The thumb of a robot hand swings about an axis along the palm. This part joins its motor carrier to the swing shaft. Origin: the swing axis at the thumb's base joint; x forward, y the way the thumb bends, z along the joint.

- Carrier, put in from the front: x from -59, y ±10.5, z -12.1 to 10.9. M2 threads in its face at y = -10.5, at x = -34.1 and -55.7, z = -2. A 1.2 mm lead leaves its rear at y = -5.5, on the -z side.
- Shaft: a 10.5 mm square, corner radius 3.2. Its 19 mm flange bears at x = -62, a pulley at x = -65.
- The thumb's link, 11 mm in radius, turns from -65 to 5 degrees about z.
- Stop: a slot in the heel, 126 degrees wide, from radius 9.5 outward, 3 mm deep in the heel's face at x = -65.5. It must allow 96 degrees, centred 145 degrees from +y toward +z.

Torque 0.47 N m. 50 a year.

A carrier that slides in from the front suggests a sleeve with a closed rear. I sinter it in PA12, since the cut-outs for link, lead and belts lie on several sides.

The outside is 25 x 28 mm with 4 mm corners. The room inside is 21.4 x 25, which leaves walls of 1.2 to 2 mm, and 0.9 mm in the corner at +y, -z; PA12 can be sintered that thin. The 2 mm wall is the one at y = -10.5, where two countersunk M2 screws hold the carrier without standing out.

The rear wall is 3 mm thick and is clamped between the shaft's flange and the pulley. Its square hole takes the torque, so the clamping only holds the thumb along the axis and against tipping. A tab behind it, 30 degrees wide and 3 mm long, runs in the heel's slot: 126 - 30 gives the 96 degrees. At 0.47 N m it meets the slot's end with 42 N on 2.4 x 2.5 mm, about 7 MPa, since the first 0.5 mm of the tab crosses the gap to the heel.

The front is cut to a radius of 11.8 mm round the joint, which clears the link by 0.8.

The model, in CadQuery:

```python
"""Thumb root. A sleeve round the thumb's carrier, clamped between the swing shaft's flange and its pulley. Here the swing axis lies at z = -2, so the brief's z is 2 more than the program's."""

import math
import cadquery as cq

THUMB_AXES = {"thumb swing": (12, -10, 80), "thumb base": (-44, -65, 5)}
CLEAR = {1.6: 1.8, 2: 2.4, 2.5: 2.9, 3: 3.4, 4: 4.5, 5: 5.5, 8: 9}

THUMB_FACES = (-16, 12)  # the two side faces
THUMB_RADII = (11, 11)  # of the first link, at its two joints
THUMB_BASE_RANGE = THUMB_AXES["thumb base"][1:]
FORK = 6.65
CARRIER_WALL = (-0.4, 1.3)
JOINT_WHEEL = (5.4, 8.9)
SQUARE = 10.5
SQUARE_R = 3.2
CARRIER_HALF = 10.5
PALM_SCREW = 2
POST_X = (-34.1, -55.7)
PALM_SCREW_Z = -4
FINGER_BOARD = (-59, -19.6, 20.6, 0.8)  # from and to along the finger, width, thickness
FINGER_SOCKET_Y = -5.5
ROOT_BACK, ROOT_WALL, ROOT_HALF = -65, 3, 12.5
SWING_STOP = (10, 12.4, 3, 15)


def polar(radius, angle):
    return radius * math.cos(math.radians(angle)), radius * math.sin(math.radians(angle))


def block(xs, ys, zs):
    """A box between the given limits."""
    size = [abs(b - a) for a, b in (xs, ys, zs)]
    return cq.Workplane("XY").box(*size).translate((sum(xs) / 2, sum(ys) / 2, sum(zs) / 2))


def swept(r, first, last, z0, z1, far=70):
    """The room that a link of half thickness r needs as it turns about the z axis from one direction to another."""
    start, end = polar(r, first - 90), polar(r, last + 90)
    dx0, dy0 = polar(far, first)
    dx1, dy1 = polar(far, last)
    return (
        cq.Workplane("XY", origin=(0, 0, z0))
        .moveTo(*start)
        .lineTo(start[0] + dx0, start[1] + dy0)
        .lineTo(*polar(1.5 * far, (first + last) / 2))
        .lineTo(end[0] + dx1, end[1] + dy1)
        .lineTo(*end)
        .threePointArc(polar(r, (first + last) / 2 + 180), start)
        .close()
        .extrude(z1 - z0)
    )


def rounded_box(wide, high, corner, x0, x1, y=0, z=0):
    """A box along x with its long edges rounded, centred on (y, z)."""
    return (
        block((x0, x1), (y - wide / 2, y + wide / 2), (z - high / 2, z + high / 2))
        .edges("|X")
        .fillet(corner)
    )


AXIS_Z = sum(THUMB_FACES) / 2  # the swing axis in the thumb's frame


def swing_tab(turn):
    """The stop of the thumb's swing, a piece of a ring round its axis."""
    inner, outer, thick, half = SWING_STOP
    first, last = turn - half, turn + half
    return (
        cq.Workplane("YZ", origin=(ROOT_BACK - thick, 0, AXIS_Z))
        .moveTo(*polar(inner, first))
        .threePointArc(polar(inner, turn), polar(inner, last))
        .lineTo(*polar(outer, last))
        .threePointArc(polar(outer, turn), polar(outer, first))
        .close()
        .extrude(thick)
    )


wide, inside, wall = THUMB_FACES[1] - THUMB_FACES[0], ROOT_BACK + ROOT_WALL, ROOT_HALF - CARRIER_HALF

part = (
    rounded_box(2 * ROOT_HALF, wide, 4, ROOT_BACK, -6, z=AXIS_Z)
    .union(swing_tab(180 - sum(THUMB_AXES["thumb swing"][1:]) / 2))
    .cut(rounded_box(2 * CARRIER_HALF + 0.4, wide - 3, 1.5, inside, 0, y=0.2, z=AXIS_Z - 0.3))
    .cut(swept(THUMB_RADII[0] + 0.8, THUMB_BASE_RANGE[0] - 2, THUMB_BASE_RANGE[1] + 2, -20, 20))
    .cut(rounded_box(SQUARE, SQUARE, SQUARE_R, ROOT_BACK, inside, z=AXIS_Z))
)

# the carrier's two screws
part = (
    part.copyWorkplane(cq.Workplane("XZ", origin=(0, -CARRIER_HALF - wall, PALM_SCREW_Z)))
    .pushPoints([(x, 0) for x in POST_X])
    .cskHole(CLEAR[PALM_SCREW], 2 * 1.12 * PALM_SCREW, 90, depth=wall + 0.1)
)

result = (
    part
    .cut(block((ROOT_BACK, FINGER_BOARD[0] - 1), (FINGER_SOCKET_Y - 2, FINGER_SOCKET_Y + 2), (-20, -10)))  # the thumb's cable leaves here
    .cut(block((-22, 0), (-20, 0), (-FORK, JOINT_WHEEL[1])))
    .cut(block((-40, -22), (-20, 0), (CARRIER_WALL[0], JOINT_WHEEL[1])))
)
```
